The third wheel in a servo's gear train passes between the output gear below it and a ball bearing above. Heights are from the output gear's top face.
- Free height: 0 to 2.7 mm, including clearances and 0.2 mm of end play.
- Output shaft: 6.4 mm thick, 10.4 mm from this wheel's axis.
- Driving pinion: 11 teeth, module 0.4, 20°, shift +0.4, teeth thinned by 0.02 mm; 9.0 mm away, teeth from 0.05 to 2.7 mm. Ratio 34:11, backlash 0.04 mm.
- A hardened pinion is pressed into the centre from one side by a toothed stub, 5.06 mm across; it carries the wheel on its pin.
- Load: 0.24 N·m at stall, 280 rpm, greased.
- Cost matters: 100,000 a year.

Nothing here needs a hub, because the pinion brings its own bearing. The wheel can be a flat disc, blanked from C260 strip, reamed and hobbed, which wastes less time than turning it from bar.

It has 34 teeth with a shift of -0.4. That keeps the centres and brings the tips down to 14.08 mm across, which passes the output shaft with 10.4 - 3.2 - 7.04 = 0.16 mm to spare.

The disc is 2.0 mm thick and leaves 0.7 mm of the free height for clearances and end play. A tooth carries 0.24 / 0.0068 = 35 N, about 200 MPa with a form factor of 0.22, which hard-rolled brass stands. The bore is 5.0 mm, 0.06 mm tight on the stub, whose teeth cut their own grip. A small countersink on one side starts it straight.

CAD program (FreeCAD, mm):

```python
"""Wheel 3, drawn upside down: z = 0 is its upper face in the servo, 2.45 mm above the output gear's top face.

The countersink faces down there, and the pinion goes in from below.
"""

import math
import FreeCAD as App
import Part
from FreeCAD import Vector


class Teeth:
    """An involute toothing."""

    def __init__(self, module, count, shift, thinning, pressure=20):
        self.module = module
        self.count = count
        self.shift = shift
        self.thinning = thinning  # taken off each tooth for backlash
        self.pressure = pressure

    @property
    def pitch_r(self):
        return self.module * self.count / 2

    @property
    def tip_r(self):
        return self.pitch_r + self.module * (1 + self.shift)

    @property
    def root_r(self):
        return self.pitch_r - self.module * (1.25 - self.shift)


WHEEL_3 = Teeth(0.4, 34, -0.4, 0.02)
WHEEL_3_W = 2
STUB_3 = 5
BREAK = 0.1
AXIS = Vector(0, 0, 1)


def tooth_gaps(teeth, z):
    """All gaps of a toothing at height z, a tooth on +X."""
    pressure = math.radians(teeth.pressure)
    base_r = teeth.pitch_r * math.cos(pressure)
    involute = lambda angle: math.tan(angle) - angle
    thickness = teeth.module * (math.pi / 2 + 2 * teeth.shift * math.tan(pressure)) - teeth.thinning

    def flank(r, side):
        half_tooth = thickness / (2 * teeth.pitch_r) + involute(pressure) - involute(math.acos(min(base_r / r, 1)))
        half_gap = math.pi / teeth.count - half_tooth
        return Vector(r * math.cos(half_gap), side * r * math.sin(half_gap), z)

    low, high = teeth.root_r + 0.15 * teeth.module, teeth.tip_r + 0.15 * teeth.module
    radii = [low + (high - low) * k / 4 for k in range(5)]
    flanks = []
    for side in (-1, 1):
        curve = Part.BSplineCurve()
        curve.interpolate([flank(r, side) for r in radii])
        flanks.append(curve.toShape())
    root = Part.Arc(flank(low, -1), Vector(teeth.root_r, 0, z), flank(low, 1)).toShape()
    top = Part.Arc(flank(high, -1), Vector(high + teeth.module / 2, 0, z), flank(high, 1)).toShape()
    gap = Part.Face(Part.Wire([flanks[0], root, flanks[1], top]))
    return [gap.rotated(Vector(0, 0, 0), AXIS, (k + 0.5) * 360 / teeth.count) for k in range(teeth.count)]


teeth = WHEEL_3
width = WHEEL_3_W
bore = STUB_3

wheel = Part.makeCylinder(teeth.tip_r, width)
wheel.rotate(Vector(0, 0, 0), AXIS, 180 / teeth.count)  # puts the seam in a gap
wheel = wheel.cut(Part.makeCylinder(bore / 2, width))
wheel = wheel.cut(Part.makeCone(bore / 2, bore / 2 + BREAK, BREAK, Vector(0, 0, width - BREAK)))
wheel = wheel.cut([gap.extrude(Vector(0, 0, width)) for gap in tooth_gaps(teeth, 0)])

result = wheel
Part.show(result)
```
